A thumb button in the nose of a pool robot's lid must free the lid when pressed and latch by itself when the lid is pushed down. From the centre of its back face at rest, it slides 6 mm rearward in an oval hole of 91 × 20 in the lid's curved skin; the fixed catch has its underside 17.7 below and its edge 18.4 ahead, lid ribs 47 to each side stop it 2.2 ahead, and a holder 6 behind has a 4 mm hole on the axis and backs a spring 5.8 wide inside and 16 long, with 3.6 N at rest and 7.9 N pressed. We need 12,000 a year, for sun and pool water.

Button and bolt are one ASA moulding, so nothing between thumb and catch can come loose. It is drawn along its own travel and needs no slides.

The body is 90 × 19 at its back and narrows by its draft, which leaves about 0.7 of play round the face. The face follows the lid's skin. Behind it the body is hollow, with walls of about 2 mm. Ears 98 wide cannot pass the hole and meet the lid's ribs, which sets the rest position.

The bolt is 24 wide and about 3 thick. It reaches 21 ahead of the back face, so it lies 2.6 under the catch; after 6 of travel it is 3.4 clear. A ramp of about 50° at its tip pushes the button back as the lid comes down.

Crossed ribs 10 ahead of the back face seat the spring. A stem through the spring, 3.5 at its tip, runs in the holder's hole and keeps both in line. Its root is cut to the curve of the thumb face and ends inside the skin, about 1 under the face; cut square 19 ahead of the back face, its upper edge would stand about 0.5 out.

The part in FreeCAD (millimetres):

```python
"""Lid button, drawn where it sits in the robot: the centre of its back face at rest is at (-156, 0, 193), -x is ahead and z is up."""

import math
import FreeCAD as App
import Part
from FreeCAD import Vector

DRAFT = math.tan(math.radians(1))
FINE_DRAFT = math.tan(math.radians(0.6))  # bores, seats and ribs
LID_ROWS = [(0, -185, (165, 181, 193, 204, 215, 221.5, 223, 223)), (60, -184, (165, 180, 191.5, 202, 212, 218, 220, 220.5)),
            (100, -180, (165, 179, 189, 197, 205, 211, 214, 216)), (132, -172, (165, 178, 185, 190, 195, 200, 204, 208))]
BUTTON_Z, BUTTON_W, BUTTON_H = 193, 90, 19
BUTTON_BACK, BUTTON_TRAVEL, SPRING_SEAT, CATCH_Z = -156, 6, -166, 175.3
HOLDER_X = BUTTON_BACK + BUTTON_TRAVEL


def cone(d, start, end, draft=DRAFT):
    """A round along x at the button's height, of diameter d at start, narrowing toward end by its draft."""
    length = abs(end - start)
    return Part.makeCone(d / 2, d / 2 - length * draft, length, Vector(start, 0, BUTTON_Z), Vector(math.copysign(1, end - start), 0, 0))


def panel(y0, y1, z0, z1, r, x):
    """A rectangle with corner radius r, square to the x axis at x."""
    if not r:
        return Part.makePolygon([Vector(x, y0, z0), Vector(x, y1, z0), Vector(x, y1, z1), Vector(x, y0, z1), Vector(x, y0, z0)])
    k = r * (1 - math.sqrt(0.5))
    corners = [((y1 - r, z0), (y1 - k, z0 + k), (y1, z0 + r)),
               ((y1, z1 - r), (y1 - k, z1 - k), (y1 - r, z1)),
               ((y0 + r, z1), (y0 + k, z1 - k), (y0, z1 - r)),
               ((y0, z0 + r), (y0 + k, z0 + k), (y0 + r, z0))]
    corners = [[Vector(x, y, z) for y, z in corner] for corner in corners]
    edges = []
    for corner, following in zip(corners, corners[1:] + corners[:1]):
        edges.append(Part.Arc(*corner).toShape())
        edges.append(Part.LineSegment(corner[2], following[0]).toShape())
    return Part.Wire(edges)


def block(y0, y1, z0, z1, start, end, r=0, draft=DRAFT):
    """A block along x of these sizes at start, narrowing toward end by its draft."""
    t = abs(end - start) * draft
    return Part.makeLoft([panel(y0, y1, z0, z1, r, start), panel(y0 + t, y1 - t, z0 + t, z1 - t, r and r - t, end)], True, True)


def dome():
    """The lid's crown, lofted across the robot through its rows."""
    steps, sections = [0.0, 15.0, 29.0, 48.0, 76.0, 120.0, 155.0, 195.0], []
    for y, nose, heights in [(-y, nose, heights) for y, nose, heights in LID_ROWS[:0:-1]] + LID_ROWS:
        points = [Vector(x, y, z) for x, z in zip((nose, nose + 2, nose + 9, nose + 24, nose + 50, -90, -55, -15), heights)]
        line = Part.BSplineCurve()
        line.interpolate(Points=points, Parameters=steps)
        foot = Vector(points[-1].x, y, points[0].z)
        sections.append(Part.Wire([line.toShape(), Part.makeLine(points[-1], foot), Part.makeLine(foot, points[0])]))
    return Part.makeLoft(sections, True, False, False, 8)


def oval(grow, start, end, draft=FINE_DRAFT):
    """The button's section along x, narrowing from start to end."""
    w, h = BUTTON_W / 2 + grow, BUTTON_H / 2 + grow
    return block(-w, w, BUTTON_Z - h, BUTTON_Z + h, start, end, h - 0.5, draft)


back = BUTTON_BACK
crown = dome()

room = oval(-2, back + 1, -200).common(crown.translated(Vector(1.4, 0, -1.4)))
ribs = block(-7, 7, BUTTON_Z - 0.75, BUTTON_Z + 0.75, SPRING_SEAT, -200, draft=-FINE_DRAFT).fuse(
    block(-0.75, 0.75, BUTTON_Z - 9, BUTTON_Z + 9, SPRING_SEAT, -200, draft=-FINE_DRAFT))
room = room.cut(ribs)

button = oval(0, back, -200).common(crown.translated(Vector(-0.3, 0, 0.3)))
ears = Part.makeBox(2, 98, 8, Vector(back - 2, -49, BUTTON_Z - 4))  # stop ears
profile = [(back, BUTTON_Z - 8), (back, CATCH_Z - 3.3), (-175, CATCH_Z - 3.1), (-177, CATCH_Z - 0.8), (-177, CATCH_Z - 0.3),
           (back - 3, CATCH_Z - 0.1), (back - 3, BUTTON_Z - 8)]
bolt = Part.Face(Part.makePolygon([Vector(x, -12, z) for x, z in profile + profile[:1]])).extrude(Vector(0, 24, 0))
bolt = bolt.common(block(-12, 12, 160, 200, back, -180))  # bolt: catches by 2.6, and its ramp of 50 degrees shuts it
button = button.fuse(ears).fuse(bolt).removeSplitter()
button = button.cut(room)
stem = cone(3.5, HOLDER_X + 4, -178, -0.8 * DRAFT).common(crown.translated(Vector(0.5, 0, -0.5)))  # guide stem; its root ends inside the skin
button = button.fuse(stem).removeSplitter()

result = button
Part.show(result)
```
